Two of these plates, one above and one below, clamp the four arm blocks of a small indoor multicopter, 20 plates a year. Measured from the hub's axis, with x forward, each block takes two M4 bolts 57 mm out along its arm and 10.5 mm to either side; the arms stand at 0, 90, 180 and 270°. Circuit boards mount by M3 on a 45 mm square, and posts for the decks by M3 on 76 x 52 mm (x by y). Two rubber grommets, made for an 18 mm hole in a 1.5 mm panel, sit at (27, 46) and (-27, -46) in both plates. When the safety line catches the machine, each arm pushes or pulls this plate along its own axis with 720 N.

The plate works as a flat tie between opposite arms, so I cut it from sheet by laser. 7075-T6 at 1.5 mm suits the grommets' groove. The force enters at an arm's two bolts and at its tightest passes between two openings 34 mm apart: 720 / (34 x 1.5) = 14 MPa, which is little for this alloy.

The outline is an octagon 130 mm across flats, with a flat square to each arm 8 mm beyond its bolt centres. A 44 mm centre hole, four 18 mm windows and four 12 mm windows save weight and pass cables. The thinnest strip, between an 18 mm window and the edge, is still 4.4 mm.

Only two of the 18 mm windows take grommets. I repeat them in all four quarters so that the plate is symmetrical and one part serves above and below, either way up. Bolt holes are 4.3 mm and screw holes 3.4 mm.

CAD program (CadQuery, mm):

```python
"""Centre plate."""

import math

import cadquery as cq

ARM_ANGLES = (0, 90, 180, 270)  # front, left, rear, right
ROOT_R = 57
ROOT_BOLT_PITCH = 21
M4_CLEAR = 4.3
M3_CLEAR = 3.4
HUB_T = 1.5  # centre plates
HUB_AF, HUB_CORNER, HUB_BORE = 130, 8, 44
BIG_WINDOW, BIG_WINDOW_D = (27, 46), 18  # cable ways
SMALL_WINDOW, SMALL_WINDOW_D = (51, 23), 12
POST_PITCH = (76, 52)
STACK_PITCH = 45  # standard 45 mm board pattern


def grid(pitch_x, pitch_y):
    return [(sx * pitch_x / 2, sy * pitch_y / 2) for sx, sy in ((1, 1), (-1, 1), (-1, -1), (1, -1))]


def turned(x, y, angle):
    a = math.radians(angle)
    return x * math.cos(a) - y * math.sin(a), x * math.sin(a) + y * math.cos(a)


ROOT_HOLES = [(0, -ROOT_BOLT_PITCH / 2), (0, ROOT_BOLT_PITCH / 2)]
ROOT_BOLTS = [turned(ROOT_R, y, a) for a in ARM_ANGLES for _, y in ROOT_HOLES]
POSTS = grid(*POST_PITCH)
STACK = grid(STACK_PITCH, STACK_PITCH)
BIG_WINDOWS, SMALL_WINDOWS = (grid(2 * x, 2 * y) for x, y in (BIG_WINDOW, SMALL_WINDOW))

half_side = HUB_AF / 2 * math.tan(math.radians(22.5))
corners = [turned(HUB_AF / 2, half_side, 45 * i) for i in range(8)]

outline = (
    cq.Workplane("XY")
    .polyline(corners)
    .close()
    .extrude(HUB_T)
    .edges("|Z")
    .fillet(HUB_CORNER)
)

result = (
    outline.faces(">Z")
    .workplane(origin=(0, 0, HUB_T))
    .hole(HUB_BORE)
    .pushPoints(BIG_WINDOWS)
    .hole(BIG_WINDOW_D)
    .pushPoints(SMALL_WINDOWS)
    .hole(SMALL_WINDOW_D)
    .pushPoints(ROOT_BOLTS)
    .hole(M4_CLEAR)
    .pushPoints(POSTS + STACK)
    .hole(M3_CLEAR)
)
```
